Face half of a handheld meter's case; 10,000 yearly. Datum: centre line, y toward the ports, z from the case's back.

- Rear half: joins at z 11, lip 1.5 high; outline 77 × 142.6. Screws at (±29.5, 56), (±25, −66), posts to z 21, tips z 28.5.
- Board: face at z 23.9; screws at x ±31.7, y 47.5, −14.5, −49, tips z 28.8. All screws 2.2 mm, thread-forming.
- Key mat on the board, 1.2 thick, to be squeezed 0.1. Keys at x 0, ±18.9, y −16.7, −29.95, −43.2; 14.1 × 8.9 (middle column 15.2), tops z 33.2, contact after 1 mm. The power key (−18.9, −16.7) must not be pressed in a bag.
- Screen: 36.7 × 49 at y 25.5, under a 0.8 window; 0.5 film round the keys.
- USB mouth: 7.5 × 2.5 at x −36, y 7.5, z 21.
- Port plate: x ±32, z 4.6 to 28.7, back at y 63.2; wings at its ends reach x ±33.8 inside the case's end wall; pushed inward with 100 N.

Many seats in one piece call for a moulding: ABS, with 2.2 mm walls and 3° of draft. Everything forms along z except the USB recess, which needs one slide. The recess brings the outside to within 1.1 mm of the socket's mouth, so a plug can reach home.

Ten bosses, 4.6 mm across with 1.8 mm pilots, hang from the face. A grid between the keys ends at z 25.0 and squeezes the mat by 0.1 mm. Round the power key a guard rises 1.5 mm above the face. The key stands 2.2 mm, so a flat object sinks it 0.7 mm and stops short of contact.

Window and film lie flush in recesses 0.8 and 0.5 mm deep. Behind the port plate a rib 1.4 mm thick overlaps its upper edge by 2 mm, and two more stand behind its ends; they share the push with the rear half.

The model, in FreeCAD:

```python
"""Front shell."""

import math

import FreeCAD as App
import Part
from FreeCAD import Vector

HALF, TOP_X, TOP_Y, TAPER_Y = 38.5, 37.4, 68.2, 48
KINK_Y, FOOT_X, FOOT_Y, BOTTOM_Y = -52.7, 32.9, -72.9, -74.4
SEAM, FACE, DRAFT = 11, 31, 3
WALL, RIB, LIP, ROOT_R, PLAY = 2.2, 1.2, 1.5, 0.6, 0.15
PANEL_X, PANEL_TOP, PANEL_SPLIT, PANEL_FOOT_X, PANEL_FOOT, PANEL_R = 31.3, 60, -5.2, 30.4, -59.4, 3
NOTCH = [(18.7, PANEL_FOOT), (15.2, -56.3)]
WINDOW_T = 0.8
OVERLAY_T = 0.5
SCREEN_Y, SCREEN_W, SCREEN_H = 25.5, 38.5, 50.5
KEY_X = 18.9
KEY_Y = -16.7
KEY_PITCH = 13.25
KEY_H = 9.5
KEY_R = 2
KEY_W = {-1: 14.7, 0: 15.8, 1: 14.7}
KEYS = [(col * KEY_X, KEY_Y - row * KEY_PITCH, KEY_W[col]) for row in range(3) for col in (-1, 0, 1)]
GUARD_W = 1.4
GUARD_H = 1.5
RECESS_Y, RECESS_L, RECESS_Z, RECESS_H, RECESS_X = 19.5, 36, 21, 13, -37.1
RECESS_WALL = 1.7
USB_Y = 7.5
USB_W = 7.5
USB_H = 2.5
BOARD_Z, BOARD_T = 22.3, 1.6
BOARD_TOP = BOARD_Z + BOARD_T
MAT_T = 1.2
MAT_SQUEEZE = 0.1
PILOT = 1.8
PIN_DRAFT = 0.6
BOSS_D = 4.6
PILOT_TOP = 29.3
POST_TOP = 21
CASE_SCREWS = [(s * x, y) for x, y in ((29.5, 56), (25, -66)) for s in (-1, 1)]
TRAY_SCREWS = [(s * 31.7, y) for y in (47.5, -14.5) for s in (-1, 1)]
BOARD_SCREWS = [(s * 31.7, -49) for s in (-1, 1)]
PLATE_X, PLATE_Y, PLATE_Z = 32, 68.9, (4.6, 28.7)
PLATE_BACK = 63.2
PLATE_RIM = 2
STOP_T = 1.4
STOP_Y = PLATE_BACK - STOP_T / 2

X, Y, Z = Vector(1, 0, 0), Vector(0, 1, 0), Vector(0, 0, 1)


def narrowing(length, taper):
    return abs(length) * math.tan(math.radians(taper))


def edges_along(shape, axis):
    return [e for e in shape.Edges if abs(e.tangentAt(e.FirstParameter).dot(axis)) > 0.999]


def top_edges(shape):
    return max(shape.Faces, key=lambda f: f.CenterOfMass.z).Edges


def to_side(shape, x, y, z):
    """Turns the shape's z to +x, its x and y to y and z."""
    shape.Placement = App.Placement(Vector(x, y, z), App.Rotation(Vector(1, 1, 1), 120))
    return shape


def both_sides(points):
    return [*points, *((-x, y) for x, y in reversed(points))]


def rounded(width, height, radius):
    x, y = width / 2 - radius, height / 2 - radius
    if not radius:
        return Part.makePolygon([Vector(x, y), Vector(-x, y), Vector(-x, -y), Vector(x, -y), Vector(x, y)])
    arcs = [
        Part.makeCircle(radius, Vector(cx, cy, 0), Z, angle, angle + 90)
        for cx, cy, angle in ((x, y, 0), (-x, y, 90), (-x, -y, 180), (x, -y, 270))
    ]
    edges = []
    for arc, following in zip(arcs, arcs[1:] + arcs[:1]):
        start = arc.valueAt(arc.LastParameter)
        end = following.valueAt(following.FirstParameter)
        edges += [arc, Part.makeLine(start, end)]
    return Part.Wire(edges)


def block(position, width, height, radius, rise, taper=0):
    """A rounded block along z, widest at its position; a negative rise goes down."""
    inset = narrowing(rise, taper)
    start = rounded(width, height, radius)
    end = rounded(width - 2 * inset, height - 2 * inset, max(radius - inset, 0))
    end.translate(Vector(0, 0, rise))
    solid = Part.makeLoft([start, end], True, True)
    solid.translate(position)
    return solid


def case_outline(inset=0, corner=3):
    points = both_sides([(FOOT_X, FOOT_Y), (HALF, KINK_Y), (HALF, TAPER_Y), (TOP_X, TOP_Y)])
    points = [Vector(x, y, SEAM) for x, y in points]
    arc = Part.Arc(points[-1], Vector(0, BOTTOM_Y, SEAM), points[0]).toShape()
    outline = Part.Wire(Part.makePolygon(points).Edges + [arc])
    if inset:
        outline = outline.makeOffset2D(-inset, 2)
    slab = Part.Face(outline).extrude(Z)
    corners = [e for e in edges_along(slab, Z) if not KINK_Y - 5 < e.CenterOfMass.y < TAPER_Y + 5]
    slab = slab.makeFillet(corner, corners)
    return min(slab.Faces, key=lambda f: f.CenterOfMass.z).OuterWire


def case_half(z, inset=0, edge=0):
    """The drafted body from the seam to z."""
    outline = case_outline(inset, 2.2 if inset else 3)
    end = outline.makeOffset2D(-narrowing(z - SEAM, DRAFT))
    end.translate(Vector(0, 0, z - SEAM))
    half = Part.makeLoft([outline, end], True, True)
    if edge:
        half = half.makeFillet(edge, top_edges(half))
    return half


def panel(thickness):
    """Window and overlay together."""
    points = both_sides([*NOTCH[::-1], (PANEL_FOOT_X, PANEL_FOOT), (PANEL_X, PANEL_SPLIT), (PANEL_X, PANEL_TOP)])
    points = [Vector(x, y, FACE - thickness) for x, y in points]
    plate = Part.Face(Part.makePolygon(points + points[:1])).extrude(Vector(0, 0, thickness))
    corners = [
        e
        for e in edges_along(plate, Z)
        if abs(e.CenterOfMass.x) > NOTCH[0][0] + 1 and abs(e.CenterOfMass.y - PANEL_SPLIT) > 1
    ]
    plate = plate.makeFillet(PANEL_R, corners)
    return plate.makeFillet(0.8, [e for e in edges_along(plate, Z) if abs(e.CenterOfMass.x) < NOTCH[0][0] + 1])


def key_blocks(z, rise, taper, grow=0, keys=KEYS):
    return [
        block(Vector(x, y, z), w + 2 * grow, KEY_H + 2 * grow, KEY_R + grow, rise, taper)
        for x, y, w in keys
    ]


def plate_notch(grow=PLAY):
    """Widest at the seam, so that its notches in the shells have draft."""
    x, (z0, z1) = PLATE_X + grow, PLATE_Z
    points = both_sides([(x, z0 - grow), (x + 0.25, SEAM), (x, z1 + grow)])
    points = [Vector(px, PLATE_Y + 1, pz) for px, pz in points]
    notch = Part.Face(Part.makePolygon(points + points[:1])).extrude(Vector(0, PLATE_BACK - PLATE_Y - 1, 0))
    return notch.makeFillet(1, [e for e in edges_along(notch, Y) if abs(e.CenterOfMass.z - SEAM) > 1])


def make_front_shell():
    inside = FACE - WALL
    shell = (
        case_half(FACE, edge=0.9)
        .cut(case_half(inside, WALL, 0.6))
        .cut(case_half(SEAM + LIP + 0.2, WALL / 2 - 0.05))
        .cut(plate_notch())
    )
    # Recesses for overlay and window, and the opening for the screen
    window = Part.makeBox(
        2 * PANEL_X, PANEL_TOP - PANEL_SPLIT, WINDOW_T, Vector(-PANEL_X, PANEL_SPLIT, FACE - WINDOW_T)
    )
    window = window.makeFillet(PANEL_R, [e for e in edges_along(window, Z) if e.CenterOfMass.y > PANEL_TOP - 1])
    screen = block(Vector(0, SCREEN_Y, inside), SCREEN_W, SCREEN_H, 0.5, WALL)
    shell = shell.cut(panel(OVERLAY_T)).cut(window).cut(screen)
    # Guard round the power key
    guard = key_blocks(FACE - OVERLAY_T, OVERLAY_T + GUARD_H, DRAFT, GUARD_W, KEYS[:1])[0]
    shell = shell.fuse(guard.makeFillet(0.7, top_edges(guard)))
    # Grid that presses the keypad on the board
    grid_z = BOARD_TOP + MAT_T - MAT_SQUEEZE
    grid = block(
        Vector(*KEYS[4][:2], inside),
        2 * KEY_X + KEY_W[1] + 2.4 + 2 * RIB,
        3 * KEY_PITCH + RIB,
        KEY_R + 1.2 + RIB,
        grid_z - inside,
        1,
    )
    pockets = [p.makeFillet(ROOT_R, top_edges(p)) for p in key_blocks(grid_z, inside - grid_z, 1, 1.25)]
    keyholes = key_blocks(inside, WALL + GUARD_H, 1, 0.05)
    shell = shell.fuse(grid).removeSplitter().cut(pockets).cut(keyholes)
    # Screw bosses, and ribs behind the port plate's wings and edge
    for places, z in ((TRAY_SCREWS + BOARD_SCREWS, BOARD_TOP), (CASE_SCREWS, POST_TOP)):
        boss_h, pilot_h = inside - z, PILOT_TOP - z
        bosses = [
            Part.makeCone(BOSS_D / 2, BOSS_D / 2 - narrowing(boss_h, 1), boss_h, Vector(x, y, inside), -Z)
            for x, y in places
        ]
        pilots = [
            Part.makeCone(PILOT / 2, PILOT / 2 - narrowing(pilot_h, PIN_DRAFT), pilot_h, Vector(x, y, z), Z)
            for x, y in places
        ]
        shell = shell.fuse(bosses).cut(pilots)
    wing_ribs = [
        block(Vector(s * (PLATE_X + 1.2), STOP_Y, inside + 0.2), 4.8, STOP_T, 0, -(inside - SEAM - 4), 0.6)
        for s in (-1, 1)
    ]
    edge_rib = block(
        Vector(0, STOP_Y, inside + 0.2),
        2 * PLATE_X,
        STOP_T,
        0,
        -(inside + 0.2 - PLATE_Z[1] + PLATE_RIM),
        0.6,
    )
    shell = shell.fuse(wing_ribs).fuse(edge_rib)
    # Pad that backs the recess
    pad = block(
        Vector(RECESS_X + RECESS_WALL / 2, RECESS_Y, inside),
        RECESS_WALL,
        RECESS_L + 3,
        0,
        -(inside - RECESS_Z + RECESS_H / 2 + 1),
        0.6,
    )
    # Recess and opening for the USB socket
    recess = to_side(
        block(Vector(), RECESS_L + 1, RECESS_H + 1, 1.5, RECESS_X + HALF + 1, 15),
        -HALF - 1,
        RECESS_Y,
        RECESS_Z,
    )
    usb = to_side(
        block(Vector(), USB_W + 0.4, USB_H + 0.4, 0.7, WALL),
        RECESS_X,
        USB_Y,
        BOARD_Z - USB_H / 2,
    )
    return shell.fuse(pad).cut(recess).cut(usb).removeSplitter()


result = make_front_shell()
Part.show(result)
```
